- Bottom right side member of a wheeled stand that carries a vacuum robot. Datum: the middle of the member's axis, y to the rear, z up.
- Below: a flat base plate at z = -22.5, with M6 threads at y = ±126. Around each screw stands a 12 mm tube, 44.9 mm high, under a 38 mm disc.
- On top, at y = ±232.5: two posts, 45 mm square. On the inner side, at the same y: two cross members, also 45 mm square.
- Each of these four ends has a tongue 23.6 mm wide and 1.5 mm high, with an M8 thread in its middle.
- Frame depth: 510 mm.
- Load: robot and stand weigh at most 120 kg. With posts at three corners, the front right one takes half, 0.59 kN. Castors stand under the plate at y = ±188.
- Indoors, rolled by hand.
- 150 a year. The stand's eleven members can share one section, 700 m a year.

Four members butt against this rail, and each needs a groove for its tongue and a screw from behind. A constant section gives the grooves for nothing, and 700 m a year pays for a die, so I extrude it in 6063, saw it to 510 mm, drill and anodise it.

The section is 45 mm square, with a recess 24 x 1.5 mm in each face and a hollow 38 mm across. Voids in the corners avoid almost 10 mm of solid metal beside 2 mm walls.

Each M8 screw sits inside the hollow and grips one wall only, so it cannot squash the rail. Its 13 mm head enters through a 14 mm hole opposite. The holes for the post screws face the base plate, so these are tightened first.

At y = ±126, holes of 12.5 mm let the tubes through. The discs then nip the rail by 0.1 mm, and the tubes take the rest of the screws' pull. That holds only for a rail 45 mm high. The extruded height may stray by about 0.3 mm, and a rail of 44.7 mm would lie loose, 0.2 mm under the discs. So measure each batch of rails, and cut its tubes 0.1 mm shorter than the rails are high.

Bending is slight: 0.59 kN x 44.5 mm beyond the castor is 26 N m, about 5 MPa.

CAD program (CadQuery, mm):

```python
"""Lower right rail."""

import cadquery as cq

SIDES = (-1, 1)

CLEAR = {3: 3.4, 4: 4.5, 5: 5.5, 6: 6.6, 8: 9}
FRAME_W = 415
FRAME_D = 510
PROFILE, PROFILE_WALL, PROFILE_CORNER, RECESS_W, RECESS = 45, 2, 1, 24, 1.5
VOID_WALL, VOID_LEG, VOID_CORNER, JOINT_ACCESS_D = 1.8, 7, 0.5, 14
RAIL_X, RAIL_Y = (FRAME_W - PROFILE) / 2, (FRAME_D - PROFILE) / 2
WALL_OUT = PROFILE / 2 - RECESS
WALL_IN = WALL_OUT - PROFILE_WALL
POSTS = [(RAIL_X, -RAIL_Y), (RAIL_X, RAIL_Y), (-RAIL_X, RAIL_Y)]  # the front left corner is open
DISC_Y = 126
CRUSH_SLEEVE_D = 12
SLEEVE_ROOM = 0.5


def profile(length):
    """Box profile: an eight-sided hollow, a void in each corner and a shallow recess in each face."""
    void, flat = PROFILE / 2 - VOID_WALL, RECESS_W / 2
    body = (
        cq.Workplane("XZ")
        .rect(PROFILE, PROFILE)
        .extrude(length / 2, both=True)
        .edges("|Y")
        .fillet(PROFILE_CORNER)
    )
    recesses = (
        cq.Workplane("XZ")
        .polarArray(PROFILE / 2, 0, 360, 4)
        .rect(2 * RECESS, RECESS_W)
        .extrude(length / 2, both=True)
    )
    hollow = (
        cq.Workplane("XZ")
        .polyline(octagon(WALL_IN, flat))
        .close()
        .extrude(length / 2, both=True)
    )
    corner = (
        cq.Workplane("XZ")
        .polyline([(void, void), (void - VOID_LEG, void), (void, void - VOID_LEG)])
        .close()
        .extrude(length / 2, both=True)
        .edges("|Y")
        .fillet(VOID_CORNER)
    )
    body = body.cut(recesses).cut(hollow)
    for i in range(4):
        body = body.cut(corner.rotate((0, 0, 0), (0, 1, 0), 90 * i))
    return body


def octagon(half, flat):
    return [
        (half, flat), (flat, half), (-flat, half), (-half, flat),
        (-half, -flat), (-flat, -half), (flat, -half), (half, -flat),
    ]


def drill(plane, origin, points, d):
    """Drills through one wall of the profile, from the given origin along the plane's normal."""
    return cq.Workplane(plane, origin=origin).pushPoints(points).circle(d / 2).extrude(PROFILE_WALL)


side = 1

ends = [(j * RAIL_Y, 0) for j in SIDES]
posts = [(0, y) for x, y in POSTS if x * side > 0]
discs = [(0, j * DISC_Y) for j in SIDES]

left, right = (-WALL_OUT, 0, 0), (WALL_IN, 0, 0)
bottom, top = (0, 0, -WALL_OUT), (0, 0, WALL_IN)

rail = (
    profile(FRAME_D)
    .cut(drill("YZ", left, ends, CLEAR[8]))
    .cut(drill("YZ", right, ends, JOINT_ACCESS_D))
    .cut(drill("XY", top, posts, CLEAR[8]))
    .cut(drill("XY", bottom, posts, JOINT_ACCESS_D))
)
for wall in (top, bottom):
    rail = rail.cut(drill("XY", wall, discs, CRUSH_SLEEVE_D + SLEEVE_ROOM))

result = rail
```
